- Left-handed propeller for a ducted, flooded underwater thruster; must push both ways.
- 35 N at 3,500 rpm and 0.3 N·m; peak 0.55 N·m.
- Datum: propeller plane on the shaft axis, z outboard, mm.
- Rotor: 36 diameter, from z -12 to a flat end at z 14, with M3 threads at ±10 from the axis and 4 mm vent holes at ±10, square to them.
- Duct throat: 88.8 diameter.
- Fixed hubs face it at z -16 and z 20; struts leave z -13 to 10.5 free at the rim.
- Fresh and salt water, some grit.
- Four a vehicle, 160 a year.

Pushing equally both ways rules out a cambered blade, so the sections are plain ellipses, thinning from about 3 mm at the root to under 2 mm at the tip. Three blades share a 72 mm pitch and reach 87 mm diameter, 0.9 mm a side less than the duct's throat.

One blade's 12 N, acting about 11.5 mm out from the hub, bends a root section 25 x 2.8 mm: roughly 7 MPa, low for PA12.

The hub is a cap over the rotor with 0.2 mm play a side and a 3 mm end wall under the two screws. At peak torque each screw carries 0.55/0.02 = 28 N. Two 4 mm holes continue the rotor's vents. Twisted blades in a quantity of 160 do not justify a mould, so it is sintered from nylon powder.

The part in CadQuery (millimetres):

```python
"""Left propeller. Three blades of one pitch on a hub that slips over the rotor."""

import math
import cadquery as cq

RING_D = 36
DISC_Z = (8.05, 14)
PROP_SCREW_X = 10
PROP_R, HUB_R, HUB_Z, PROP_PITCH, BLADES = 43.5, 20.5, (-14, 17), 72, 3
CLEAR = {2.5: 2.9, 3: 3.4, 4: 4.5, 5: 5.5, 6: 6.6}

sections = [
    cq.Workplane("YZ", origin=(r, 0, 0))
    .ellipse(chord / 2, thick / 2, rotation_angle=-math.degrees(math.atan2(PROP_PITCH, 2 * math.pi * r)))
    .val()
    for r, chord, thick in ((16.5, 22, 3), (26, 29, 2.6), (35, 33, 2), (44.5, 29, 1.6))
]
tip = cq.Workplane("XY").circle(PROP_R).extrude(20, both=True).rotate((0, 0, 0), (0, 0, 1), 180)
blade = cq.Workplane(obj=cq.Solid.makeLoft(sections)).intersect(tip)

prop = (
    cq.Workplane("XY", origin=(0, 0, HUB_Z[0]))
    .circle(HUB_R)
    .extrude(HUB_Z[1] - HUB_Z[0])
    .rotate((0, 0, 0), (0, 0, 1), 60)
)
for i in range(BLADES):
    prop = prop.union(blade.rotate((0, 0, 0), (0, 0, 1), i * 360 / BLADES))

prop = (
    prop.copyWorkplane(cq.Workplane("XY", origin=(0, 0, DISC_Z[1])))
    .circle((RING_D + 0.4) / 2)
    .cutBlind(-40)
    .copyWorkplane(cq.Workplane("XY", origin=(0, 0, HUB_Z[1])))
    .polarArray(PROP_SCREW_X, 0, 360, 2)
    .circle(CLEAR[3] / 2)
    .cutBlind(-4)
    .copyWorkplane(cq.Workplane("XY", origin=(0, 0, HUB_Z[1])))
    .polarArray(PROP_SCREW_X, 90, 360, 2)
    .circle(4 / 2)
    .cutBlind(-4)
)

result = prop
```
